- Holds a depth camera under the crossbar of a rover's mast, looking forward and 20° down.
- Datum: the middle of the crossbar's underside; x right, y forward, z up. The bar is 20 mm wide and has a 6 mm T-slot along x for M4 nuts.
- Camera: 124 mm long, 29 high, 26 deep, 0.11 kg. Its back has two M4 threads, 95 mm apart and 5 mm deep.
- Two USB plugs enter the camera's back, 5 mm to the right of its middle and 30 mm to the left. Their bodies are 11 x 6 mm, with round ends.
- Mast posts stand at each end, 140 mm apart inside.
- Jolts to 3 g; dust, no rain.
- 20 a year.

One bend does the job: a flange under the bar and a plate that hangs 20° off the vertical, with the camera on its front face. It is laser-cut and bent from 2 mm 5052. The load is only 0.11 x 9.81 x 3 = 3.2 N, so strength does not set the thickness. An M4 x 6 screw through 2 mm leaves 4 mm in the camera's 5 mm thread.

The plate is 128 mm wide, which covers the camera's back and leaves 6 mm to each post. The camera's centre is 25 mm down the plate, so its upper edge stays clear of the bar and of the flange's screw heads. Those two screws, 80 mm apart, go in before the camera, which then covers them.

A 48 x 9 mm window passes both plugs, with 1 mm to spare at each end. There is also a 12 x 3 mm slit beside it. The lower corners are rounded to 8 mm.

The model, in build123d:

```python
"""Camera bracket."""

import math
from build123d import *

CLEAR = {3: 3.4, 4: 4.5, 5: 5.5, 10: 10.5}
SHEET = 2
BEND_R = 2
CORNER_R = 3
CAMERA_TILT = 20
CAMERA_DOWN = 25
CAMERA_HOLES = 95
CAMERA_PORTS = (5, -30)
CAMERA_PLATE, CAMERA_BACK, CAMERA_FLANGE, CAMERA_FIX_X = (128, 43), 12, 10, 40
CAMERA_WINDOW, CAMERA_SLIT, CAMERA_SLIT_X = (48, 9), (12, 3), 22
SIDES = (1, -1)


def polar(r, angle, centre=(0, 0)):
    return (centre[0] + r * math.cos(math.radians(angle)), centre[1] + r * math.sin(math.radians(angle)))


def outline(points, radius=0):
    with BuildSketch() as sketch:
        with BuildLine():
            Polyline(*points, close=True)
        make_face()
        if radius:
            fillet(sketch.vertices(), radius)
    return sketch.sketch


def folded(*middle, thick=SHEET, bend=BEND_R):
    """The section of a sheet that is bent along this middle line."""
    points = [Vector(*p) for p in middle]
    ways = [(b - a).normalized() for a, b in zip(points, points[1:])]
    normals = [Vector(-w.Y, w.X) for w in ways]
    mitres = [normals[0], *((a + b) / (1 + a.dot(b)) for a, b in zip(normals, normals[1:])), normals[-1]]
    faces = {side: [p + m * side * thick / 2 for p, m in zip(points, mitres)] for side in SIDES}
    with BuildSketch() as sketch:
        add(outline(faces[1] + faces[-1][::-1]))
        for k in range(1, len(points) - 1):
            inside = 1 if ways[k - 1].cross(ways[k]).Z > 0 else -1
            for side, radius in ((inside, bend), (-inside, bend + thick)):
                fillet(sketch.vertices().sort_by_distance(faces[side][k])[0], radius)
    return sketch.sketch


def camera_seat():
    """The camera's back, on the front face of its bracket: x to the left, y up the plate, z along the view."""
    y, z = polar(CAMERA_DOWN, 270 - CAMERA_TILT, (-CAMERA_BACK, -SHEET / 2))
    return Plane((0, y, z), x_dir=(-1, 0, 0), z_dir=(0, *polar(1, -CAMERA_TILT))).offset(SHEET / 2)


knee = (-CAMERA_BACK, -SHEET / 2)
with BuildPart() as bracket:
    with BuildSketch(Plane.YZ):
        add(folded((CAMERA_FLANGE, -SHEET / 2), knee, polar(CAMERA_PLATE[1], 270 - CAMERA_TILT, knee)))
    extrude(amount=CAMERA_PLATE[0] / 2, both=True)
    short = bracket.edges().filter_by(GeomType.LINE).filter_by(lambda e: abs(e.length - SHEET) < 0.01)
    fillet(short.group_by(Axis.Z)[0], 8)
    fillet(bracket.edges().filter_by(Axis.Z).group_by(Axis.Y)[-1], CORNER_R)
    with BuildSketch(camera_seat()):
        with GridLocations(CAMERA_HOLES, 0, 2, 1):
            Circle(CLEAR[4] / 2)
        with Locations((-sum(CAMERA_PORTS) / 2, 0)):
            SlotOverall(*CAMERA_WINDOW)
        with Locations((-CAMERA_SLIT_X, 0)):
            SlotOverall(*CAMERA_SLIT)
    extrude(amount=-SHEET, mode=Mode.SUBTRACT)
    with GridLocations(2 * CAMERA_FIX_X, 0, 2, 1):
        Hole(CLEAR[4] / 2, SHEET)

result = bracket.part
```
